Chips and coolant must be kept out of the middle of a three-jaw gripper, where a wedge moves in an opening 24 mm wide with three slots running outward. This part closes it from the front. Datum: the body's front face on the axis.

The wedge comes to 0.5 mm below the face, and the inner ends of the jaws run 0.17 mm below it. The jaws lie at 30, 150 and 270°. Open, their inner ends stand 19.5 mm from the axis. Shut, the customer's fingers, which rise past the face, come in to 23 mm.

The body has three M4 holes on a 35 mm circle at 90, 210 and 330°. They break into a jaw slot 10.5 mm below the face, and the screws must not reach that far. Keep within 6 mm ahead of the face. There is no load apart from knocks. Yearly quantity: 400.

A flat disc is enough: 6061-T6 plate, milled, turned over and faced to 3 mm, then anodised black.

It is 47 mm across, with three flats 20.5 mm from the axis, one toward each jaw. There the cover still overlaps the open jaws' inner ends by 1 mm, and shut fingers pass it with 2.5 mm to spare.

The screws are countersunk, so nothing stands above the face. Their sinks are 9.4 mm wide and about 2.5 mm deep, which 3 mm of plate just holds. The 10 mm screws then reach 7.2 mm into the body and end 3.3 mm short of the jaw slot.

The underside is plain, since wedge and jaws stay below the body's face. The round part of the front rim has a 0.6 mm chamfer.

CAD program (build123d, mm):

```python
"""Cover."""

import math
from build123d import *

COVER_T = 3
JAW_ANGLES = (270, 150, 30)  # jaws 1, 2 and 3
SCALLOP_ANGLES = tuple((angle + 60) % 360 for angle in JAW_ANGLES)
COVER_D, COVER_FLAT, COVER_EDGE = 47, 20.5, 0.6
COVER_SCREW_R = 17.5
COVER_HOLE_D, COVER_SINK_D = 4.5, 9.4
ON_FLOOR = (Align.CENTER, Align.CENTER, Align.MIN)
OUTWARD = (Align.MIN, Align.CENTER)


def polar(r, angle):
    return r * math.cos(math.radians(angle)), r * math.sin(math.radians(angle))


with BuildPart() as cover:
    Cylinder(COVER_D / 2, COVER_T, align=ON_FLOOR)
    chamfer(cover.edges().sort_by(Axis.Z)[-1], COVER_EDGE)
    with BuildSketch():
        with PolarLocations(COVER_FLAT, len(JAW_ANGLES), JAW_ANGLES[0]):
            Rectangle(COVER_D, COVER_D, align=OUTWARD)
    extrude(amount=COVER_T, mode=Mode.SUBTRACT)
    with Locations([(*polar(COVER_SCREW_R, angle), COVER_T) for angle in SCALLOP_ANGLES]):
        CounterSinkHole(COVER_HOLE_D / 2, COVER_SINK_D / 2, counter_sink_angle=90)

result = cover.part
```
